Oil leaves a steel tank for the pump through a rubber suction hose. What's wanted is the piece on the tank that the hose is pushed onto.

- Tank wall: 3 mm steel, with a hole for a 40 mm outside diameter; the joint must be oil-tight for good.
- Hose: DN40 with a wire helix, pushed on by 35 mm and held by a worm-drive clip 12 mm wide. It starts to bend 110 mm from the wall.
- The pump stands on rubber and shakes the hose, which must not creep off.
- Flow 55 L/min. Keep the oil near 1 m/s, so that the pump isn't starved when cold.
- 150 a year.

Hose and hole both fix the outside at 40 mm. With a 3 mm wall the bore is 34 mm, and 55 L/min through it runs at 1.0 m/s. That wall is also as thick as the tank's, so the two weld evenly.

What keeps the hose on is a bead near the free end, 42 mm across. Its front is a cone from 39 mm, over which the hose slides; its back is a square step, against which the hose pulls once the clip is tight behind it. Rolling such a bead needs a tool, while a lathe cuts it along with the bore, so the piece is turned from S355, which can be welded.

It is 75 mm long. Set with 65 mm outside the tank, it gives 35 mm to the hose and 30 mm for the weld and a hand on the clip. The other 10 mm pass through the wall and a little beyond.

The part in FreeCAD (millimetres):

```python
"""Suction stub. z = 0 is its end inside the tank; the wall's outer face lies at z = 10, and the free end, which takes the hose, at z = 75."""

import FreeCAD as App
import Part
from FreeCAD import Vector

SUCTION_D = 40
SUCTION_WALL = 3
SUCTION_OUT = 65
BEAD = 1


def spun(points):
    """Revolves a profile of (diameter, z) about the z axis."""
    corners = [Vector(d / 2, 0, z) for d, z in points]
    profile = Part.Face(Part.makePolygon(corners + corners[:1]))
    return profile.revolve(Vector(0, 0, 0), Vector(0, 0, 1), 360)


STUB_LONG = SUCTION_OUT + 10


def beaded(length):
    """The outside of a hose spigot, from its free end."""
    crown = SUCTION_D + 2 * BEAD
    return [(SUCTION_D - 1, length), (crown, length - 4), (crown, length - 6), (SUCTION_D, length - 6), (SUCTION_D, 0)]


def make_suction_stub():
    bore = SUCTION_D - 2 * SUCTION_WALL
    return spun([(bore, 0), (bore, STUB_LONG), *beaded(STUB_LONG)])


result = make_suction_stub()
Part.show(result)
```
